This is the drive end of a small servo motor: it bolts to a gearbox and holds the front bearing and the shaft seal. From the mounting face, the gearbox asks for a 60 mm square, a pilot 50 h7 x 3 forward, and four 5.5 mm holes on a 70 mm circle at 45 degrees, with M5 heads behind them. The seal, 25 mm across, lies from -2.5 to 2.5 mm. The bearing, 35 x 11 mm, starts at 4 mm, with a 35 mm retaining ring behind it. At 9 mm the motor body begins, with a 53 mm bore; its M3 threads stand at (17.3, 27.2) and by quarter turns, and their screws come from the front. The bearing brings 278 N across and 168 N forward. Oil may stand at the joint. Yearly need: 12,000.

At 12,000 a year a die pays for this shape, so it is cast in A380, and only the seats, joints, holes and mounting face are machined. The ears are 6.5 mm thick and the body behind them is notched for the M5 heads.

The bearing sits in a boss of its own. An annular pocket, open to the rear, parts it from the spigot, so both are walls of about 3 mm instead of one thick lump that would shrink unevenly. Forward thrust goes into the shoulder at 4 mm. The bore is 35.02 mm, which leaves a film for retaining compound, and a groove behind takes the ring.

The M3 heads lie 3.3 mm deep in notches open to the edge; a head is 3 mm high, so the gearbox still meets a flat face. The spigot has a groove for a 1.5 mm O-ring. Cored pockets lighten the corners that have no screw.

CAD program (build123d, mm):

```python
"""Front flange."""

import math
from collections import namedtuple
from build123d import *

SIDE = 60
NOTCH, NOTCH_R, CORNER_R = 20.2, 4, 2.5  # clears the head of an M5 cap screw
HOUSING_AT = 9
STOCK, SWEEP_R = 0.5, 45  # machining stock on castings; a radius that clears their corners
SHORT_DRAFT = 1.5
LEAD_IN = 0.5
EAR_T, EAR_R, FACE_EDGE = 6.5, 4.8, 0.3
PILOT_D, PILOT_H, PILOT_PLAY = 50, 3, 0.02
BOLT_CIRCLE, BOLT_HOLE = 70, 5.5
RECESS_OUTER_R, RECESS_INNER_R, RECESS_AT = 20.2, 14.5, -1
FRONT_X, FRONT_Y, REAR_X, REAR_Y = 17.3, 27.2, 16.8, 26.8
FRONT_SCREWS, TIE_SCREWS = ([(x, y), (-y, x), (-x, -y), (y, -x)] for x, y in ((FRONT_X, FRONT_Y), (REAR_X, REAR_Y)))
POCKET_X, POCKET_Y, POCKET_D = 16.2, 26, 3.6  # cored pockets in the corners that have no screw
POCKETS = [(-POCKET_X, POCKET_Y), (-POCKET_Y, -POCKET_X), (POCKET_X, -POCKET_Y), (POCKET_Y, POCKET_X)]
M3_FREE = 3.4
FRONT_HEAD_SINK, FRONT_HEAD_ROOM, HEAD_NOTCH_DRAFT = 3.3, 7, 3
FRONT_SPIGOT_D = 53
SPIGOT_LENGTH = 5.2
SPIGOT_PLAY = 0.04
GROOVE_DEPTH = 1.15
GROOVE_W = 2.1
GROOVE_LAND = 1.1
SEAL_OD, SEAL_W, SEAL_AT, SEAL_STOP_D = 25, 5, -2.5, 23
Bearing = namedtuple("Bearing", "bore outside width inner_od ball at")
FRONT_BEARING = Bearing(15, 35, 11, 21.4, 6, 4)
BOSS_END_AT = 18.5
Circlip = namedtuple("Circlip", "groove slot t lug width hole gap")
BORE_CLIP = Circlip(37, 1.6, 1.5, 5.4, 3.4, 2.5, 6.8)  # DIN 472 35 x 1.5
BOND = 0.02


def polar(r, angle):
    return r * math.cos(math.radians(angle)), r * math.sin(math.radians(angle))


def circle_of(diameter, count, start):
    return [polar(diameter / 2, start + 360 * k / count) for k in range(count)]


def outline(corners, plane=Plane.XY):
    """A closed figure through corners (x, y), or (x, y, radius) where they are rounded."""
    with BuildSketch(plane) as figure:
        with BuildLine():
            Polyline(*[c[:2] for c in corners], close=True)
        make_face()
        for x, y, radius in (c for c in corners if len(c) == 3):
            fillet(figure.vertices().sort_by_distance((x, y, 0))[0], radius)
    return figure.sketch


def half_section(corners):
    """A figure of (radius, z), to be revolved about z."""
    return outline(corners, Plane.XZ)


def ring_section(inside_d, outside_d, start, end):
    return half_section([(inside_d / 2, start), (outside_d / 2, start), (outside_d / 2, end), (inside_d / 2, end)])


def body_corners():
    """The body's cross section."""
    corner = [(SIDE / 2, NOTCH, CORNER_R), (NOTCH, NOTCH, NOTCH_R), (NOTCH, SIDE / 2, CORNER_R)]
    return [(c * x - s * y, s * x + c * y, r) for c, s in ((1, 0), (0, 1), (-1, 0), (0, -1)) for x, y, r in corner]


def drafted_body(start, end, angle):
    """A cast length of the body, which is full size at its start."""
    base = Plane.XY.offset(start)
    with BuildPart() as prism:
        extrude(outline(body_corners(), base), end - start)
        draft(prism.faces().filter_by(Plane.XY, reverse=True), base, angle)
    return prism.part


def core_pins(places, d, face, depth):
    """Tapered pins of the die, which take the thick corners out from a joint face; a negative depth points forward."""
    with BuildPart() as pins:
        with BuildSketch(Plane.XY.offset(face)):
            with Locations(*places):
                Circle(d / 2)
        extrude(amount=depth, taper=3)
    return pins.part


def spigot_contour(d, root, way):
    """From the tip of a spigot to its root; way is 1 if it points to the rear."""
    r, tip = (d - SPIGOT_PLAY) / 2, root + way * SPIGOT_LENGTH
    return [(r - LEAD_IN / 2, tip), (r, tip - way * LEAD_IN), (r, root)]


def groove_span(root, way):
    return sorted((root + way * GROOVE_LAND, root + way * (GROOVE_LAND + GROOVE_W)))


def spigot_cuts(d, root, way):
    """What the lathe takes off round a spigot: its tip, its diameter, the joint face and the O-ring's groove."""
    contour = spigot_contour(d, root, way)
    tip, inside = contour[0][1], d / 2 - 3.5
    return [half_section([(inside, tip), *contour, (SWEEP_R, root), (SWEEP_R, tip + way), (inside, tip + way)]),
            ring_section(d - 2 * GROOVE_DEPTH, d + 1, *groove_span(root, way))]


def bore_contour(d, mouth, floor):
    """From the chamfered mouth of a bore to its floor."""
    way = math.copysign(1, floor - mouth)
    return [(d / 2 + LEAD_IN * 0.6, mouth), (d / 2, mouth + way * LEAD_IN), (d / 2, floor)]


def bore_cut(contour):
    return half_section([(0, contour[0][1]), *contour, (0, contour[-1][1])])


FLANGE_PILOT = [((PILOT_D - PILOT_PLAY) / 2 - LEAD_IN, -PILOT_H), ((PILOT_D - PILOT_PLAY) / 2, LEAD_IN - PILOT_H), ((PILOT_D - PILOT_PLAY) / 2, 0)]
FLANGE_SEAL_BORE = bore_contour(SEAL_OD, SEAL_AT, SEAL_AT + SEAL_W)
FLANGE_BEARING_BORE = [*bore_contour(FRONT_BEARING.outside + BOND, BOSS_END_AT, FRONT_BEARING.at),
                       (SEAL_STOP_D / 2, FRONT_BEARING.at), (SEAL_STOP_D / 2, SEAL_AT + SEAL_W)]
BORE_CLIP_AT = FRONT_BEARING.at + FRONT_BEARING.width
BOLT_HOLES = circle_of(BOLT_CIRCLE, 4, 45)
FLANGE_CORE_JOINT = SEAL_AT + SEAL_W - STOCK  # where the cores of the two die halves meet


def flange_notches():
    """Room for the four screw heads, open to the edge."""
    with BuildPart() as notches:
        for k in range(4):
            with BuildSketch(Plane.XY.offset(FRONT_HEAD_SINK).rotated((0, 0, 90 * k))):
                SlotCenterPoint((FRONT_X, SIDE / 2), (FRONT_X, FRONT_Y), FRONT_HEAD_ROOM)
            extrude(amount=-FRONT_HEAD_SINK - 1, taper=-HEAD_NOTCH_DRAFT)
    return notches.part


def flange_casting():
    pilot, spigot, seat, seal = PILOT_D / 2 + STOCK, FRONT_SPIGOT_D / 2 + STOCK, FRONT_BEARING.outside / 2, SEAL_OD / 2
    spigot_end, boss_end, pocket = HOUSING_AT + SPIGOT_LENGTH + STOCK, BOSS_END_AT + STOCK, 3
    hub = [(seal - 0.3, SEAL_AT), (RECESS_INNER_R, SEAL_AT, 0.6), (RECESS_INNER_R + 0.7, RECESS_AT, 0.8), (RECESS_OUTER_R - 0.9, RECESS_AT, 0.8),
           (RECESS_OUTER_R, -PILOT_H, 0.6), (pilot - 0.1, -PILOT_H), (pilot, -STOCK, 0.6), (spigot + 1, -STOCK),
           (spigot + 1, HOUSING_AT + STOCK), (spigot + 0.1, HOUSING_AT + STOCK, 0.6), (spigot - 0.1, spigot_end),
           (spigot - 3.1, spigot_end), (spigot - 3.7, pocket, 0.8), (seat + 3.7, pocket, 0.8), (seat + 3, boss_end), (seat - 0.2, boss_end),
           (seat - 0.85, FRONT_BEARING.at + STOCK, 0.6), (SEAL_STOP_D / 2 - 0.4, FRONT_BEARING.at + STOCK),
           (SEAL_STOP_D / 2 - 0.7, FLANGE_CORE_JOINT), (seal - 0.7, FLANGE_CORE_JOINT)]
    with BuildPart() as casting:
        with BuildSketch(Plane.XY.offset(-STOCK)):
            RectangleRounded(SIDE, SIDE, EAR_R)
        extrude(amount=EAR_T + STOCK, taper=SHORT_DRAFT)
        add(drafted_body(-STOCK, HOUSING_AT + STOCK, SHORT_DRAFT))
        Cylinder(pilot - 1, 2 * boss_end, mode=Mode.SUBTRACT)
        revolve(half_section(hub), Axis.Z)
        add(flange_notches(), mode=Mode.SUBTRACT)
        add(core_pins(POCKETS, POCKET_D, HOUSING_AT + STOCK, pocket - HOUSING_AT - STOCK), mode=Mode.SUBTRACT)
    return casting.part


with BuildPart() as flange:
    add(flange_casting())
    revolve(half_section([*FLANGE_PILOT, (SWEEP_R, 0), (SWEEP_R, -PILOT_H)]), Axis.Z, mode=Mode.SUBTRACT)
    revolve(ring_section(0, FRONT_SPIGOT_D, BOSS_END_AT, BOSS_END_AT + 1), Axis.Z, mode=Mode.SUBTRACT)
    for cut in (*spigot_cuts(FRONT_SPIGOT_D, HOUSING_AT, 1), bore_cut(FLANGE_SEAL_BORE), bore_cut(FLANGE_BEARING_BORE),
                ring_section(0, BORE_CLIP.groove, BORE_CLIP_AT, BORE_CLIP_AT + BORE_CLIP.slot)):
        revolve(cut, Axis.Z, mode=Mode.SUBTRACT)
    with Locations(*BOLT_HOLES):
        Hole(BOLT_HOLE / 2)
    with Locations(*FRONT_SCREWS):
        Hole(M3_FREE / 2)
    mounting_face = flange.faces().filter_by(Plane.XY).filter_by_position(Axis.Z, -FACE_EDGE, FACE_EDGE)[0]
    chamfer(mounting_face.edges().filter_by(lambda e: (e @ 0.5).length > PILOT_D / 2), FACE_EDGE)  # its rim and the bolt holes

result = flange.part
```
